- Carries torque from a reducer inside a robot's hull to the track sprocket outside.
- All places are measured outward from the hull wall's outer face.
- Reducer: hollow shaft, bore 40 mm with a 12 mm keyway, from −139 to −6 mm.
- Bearings: two 6009 (45 × 75 × 16 mm), at 0 to 16 and 40 to 56 mm.
- Lip seal for a 45 mm shaft, at 63 to 71 mm.
- Sprocket hub: bore 40 mm with a 12 mm keyway, from 76 to 142 mm. It must be held endways.
- Keys: 12 × 8 × 50 mm, round-ended.
- Torque: 147 N·m rated, 295 N·m peak, both ways. The track pulls sideways with up to 5.3 kN at 102.5 mm.
- Mud and water outside the seal.
- 240 a year.

Sideways pull and torque meet outside the outer bearing. At the step down to 40 mm, 5.3 kN × 26.5 mm bends with 140 N·m: 22 MPa, with 24 MPa of torsion at peak. The shaft is therefore sized by its neighbours' bores, and 42CrMo4 leaves plenty for shock and the keyways.

It is turned from bar. A 52 mm collar between the bearings locates both inner rings. The 45 mm seats are ground 0.01 mm oversize for a light press, and the outer one runs on under the seal, which needs a ground surface too. There the shaft must be induction-hardened to about 55 HRC before grinding, or mud under the lip wears a groove and the seal leaks.

Each 40 mm end has a keyway for a 50 mm key. At peak the key presses on the hub with 14.8 kN / (38 × 3) = 129 MPa.

The outer end stops at 141 mm, 1 mm inside the hub. An M12 thread in it lets a bolt and washer pull the hub against the shoulder at 76 mm.

The part in build123d (millimetres):

```python
"""Drive shaft."""

from build123d import *

LEAD_IN = 0.5  # chamfer at the inner bearing's seat
SLIP = 0.04  # off a shaft that slides into its hole
SHAFT_D, SHAFT_END_D, DRIVE_BEARING = 45, 40, (45, 75, 16)  # 6009
DRIVE_BEARINGS_AT, BEARING_PRESS = (0, 40), 0.01  # k5
HUB_FROM = 76
HUB_TO = 142
DRIVE_KEY, DRIVE_KEYS_AT = (12, 8, 50), (-48, 109)  # DIN 6885 A


def half_section(*corners):
    """The sketch of a turned shape. A corner is (radius, z), or (radius, z, chamfer)."""
    points = []
    for k, corner in enumerate(corners):
        here, neighbours = Vector(corner[:2]), (corners[k - 1], corners[(k + 1) % len(corners)])
        points += [here + (Vector(other[:2]) - here).normalized() * corner[2] for other in neighbours] if corner[2:] else [here]
    with BuildSketch(Plane.XZ) as section:
        Polygon(*points, align=None)
    return section.sketch


def top(z):
    return Plane.XY.offset(z)


def holes(face, places, d, depth, sink=0, counter=None):
    """Holes into a face of the piece being built, with a 90 degree sink of that diameter or a counterbore (diameter, depth)."""
    mouth = [(counter[0] / 2, 0), (counter[0] / 2, -counter[1]), (d / 2, -counter[1])] if counter else [(sink / 2, 0), (d / 2, (d - sink) / 2)] if sink else [(d / 2, 0)]
    with BuildPart(mode=Mode.PRIVATE) as drill:
        revolve(half_section((0, 0), *mouth, (d / 2, -depth), (0, -depth)), Axis.Z)
    with Locations(*[face.location * Pos(*place) for place in places]):
        add(drill.part, mode=Mode.SUBTRACT)


def make_key(width, height, length):
    """It lies along z, with its bottom on x = 0."""
    with BuildPart() as key:
        with BuildSketch(Plane.YZ):
            SlotOverall(length, width, rotation=90)
        extrude(amount=height)
    return key.part


def key_floor(shaft, key):
    return shaft / 2 + 3 - key[1]


end, r, inner, outer = (SHAFT_END_D - SLIP) / 2, (SHAFT_D + BEARING_PRESS) / 2, DRIVE_BEARINGS_AT[0], DRIVE_BEARINGS_AT[1]
with BuildPart() as shaft:
    revolve(half_section((0, -82), (end, -82, 1), (end, inner), (r, inner, LEAD_IN), (r, inner + DRIVE_BEARING[2]), (26, inner + DRIVE_BEARING[2]), (26, outer), (r, outer), (r, HUB_FROM, 1), (end, HUB_FROM),
                         (end, HUB_TO - 1, 1), (0, HUB_TO - 1)), Axis.Z)
    holes(top(HUB_TO - 1), [(0, 0)], 12, 32)
    with Locations(*[(key_floor(SHAFT_END_D, DRIVE_KEY), 0, z) for z in DRIVE_KEYS_AT]):
        add(make_key(*DRIVE_KEY), mode=Mode.SUBTRACT)

result = shaft.part
```
